- Shows an inductive sensor the angle of a joint's output, with one signal cycle a turn.
- Datum: the sensor board's coil face; heights run away from the board.
- The board is 1 mm thick with a 13 mm hole. The target must run 0.5 mm above its coils.
- The target rides on a steel tube, 9.99 mm across, with a flat 0.5 mm deep that ends at 1.4 mm. It is slid on from the board's side, before the board is fitted.
- Another target turns round it, with a 26.8 mm bore. A hub turns at 1.8 mm.
- On the board's other side, a bearing's face lies at -7 mm.
- Up to 120 rpm, no load. The angle must not slip. Warm, dry, some dust.
- 1,500 a year.

An inductive sensor sees eddy currents, so the target needs a good conductor that isn't magnetic: 6061-T6. One cycle a turn means metal over half the circle. The piece is turned as a flanged sleeve, then half of its flange is milled away.

The half disc is 24.8 mm across and 0.9 mm thick. It clears the outer target by 1 mm and the hub above by 0.4 mm. The sleeve is 12 mm across, so it turns freely in the board's 13 mm hole, and the board can come off past it.

Angle and height both come from the tube's flat. For 3 mm the bore has a matching flat, which fixes the angle and meets the end of the tube's flat, setting the 0.5 mm gap without a gauge. There is 0.06 mm of play for adhesive. Below this land the bore opens to 10.2 mm, so the sleeve slides on easily.

The part in build123d (millimetres):

```python
"""Output encoder target. z = 0 is the sleeve's free end, at -6.7 mm from the board's coil face; z runs away from the board, as in the brief.
The height constants count from the product's rear face, where the coil face is at 12.2."""

from typing import NamedTuple
from build123d import *

class Turned(NamedTuple):
    """A turned blank. base: the height of its underside in the product, which is the piece's own z = 0.
    outside, inside: its steps from below, each (diameter, up to height) or (diameter, up to height, lower chamfer, upper chamfer);
    a negative chamfer fills an inside corner."""
    base: float
    outside: list
    inside: list


EDGE = 0.3
BOND = 0.06
SLIDE = 0.01
TAIL_BEARING_Z = 1.2
TARGET_Z = 12.7
TAIL_BEARING = (10, 15, 4)
TAIL_BEARING_TOP = TAIL_BEARING_Z + TAIL_BEARING[2]
TUBE_D = 10
TUBE_FLAT = 0.5
LOBE_BORE = 26.8
VANE_T = 0.9
VANE_TOP = TARGET_Z + VANE_T
TARGET_BORE, TARGET_LAND_Z = TUBE_D - SLIDE + BOND, VANE_TOP - 3
OUTPUT_TARGET = Turned(TAIL_BEARING_TOP + 0.3, [(12, TARGET_Z), (24.8, VANE_TOP, 0.1, 0.1)], [(TUBE_D + 0.2, TARGET_LAND_Z, 0.2, 0), (TUBE_D - 1.4, VANE_TOP, 0, 0)])
VANE_HUB_D = 14


def contour(piece, inner=False):
    """(radius, z) along the outside or the bore of a blank, from below, with every outer corner chamfered."""
    steps, into = (piece.inside, 1) if inner else (piece.outside, -1)
    points, low = [], 0
    for k, (d, height, *given) in enumerate(steps):
        r, high = d / 2, height - piece.base
        rises = [into * (steps[n][0] - d) / 2 if 0 <= n < len(steps) else 1 for n in (k - 1, k + 1)]
        below, above = given or [max(0, min(EDGE, 0.6 * rise, 0.4 * (high - low))) for rise in rises]
        points += [(r + into * below, low), (r, low + abs(below))] if below else [(r, low)]
        points += [(r, high - abs(above)), (r + into * above, high)] if above else [(r, high)]
        low = high
    return points


def section(piece):
    with BuildSketch(Plane.XZ) as half:
        Polygon(*contour(piece), *reversed(contour(piece, inner=True)), align=None)
    return half.sketch


def beyond_flat(d, flat):
    """What a flat of that depth, on -x, takes off a round."""
    with BuildSketch() as shape:
        with Locations((flat - d / 2, 0)):
            Rectangle(d, d, align=(Align.MAX, Align.CENTER))
    return shape.sketch


def flatted(d, flat):
    with BuildSketch() as shape:
        Circle(d / 2)
        add(beyond_flat(d, flat), mode=Mode.SUBTRACT)
    return shape.sketch


def vane():
    """The output target's half disc."""
    with BuildSketch() as half:
        Rectangle(LOBE_BORE, LOBE_BORE, align=(Align.MIN, Align.CENTER))
        Circle(VANE_HUB_D / 2)
        fillet([v for v in half.vertices() if abs(abs(v.Y) - VANE_HUB_D / 2) < 0.01], 2.2)
    return half.sketch


with BuildPart() as target:
    revolve(section(OUTPUT_TARGET), Axis.Z)
    extrude(vane(), VANE_TOP, mode=Mode.INTERSECT)
    extrude(flatted(TARGET_BORE, TUBE_FLAT), VANE_TOP, mode=Mode.SUBTRACT)

result = target.part
```
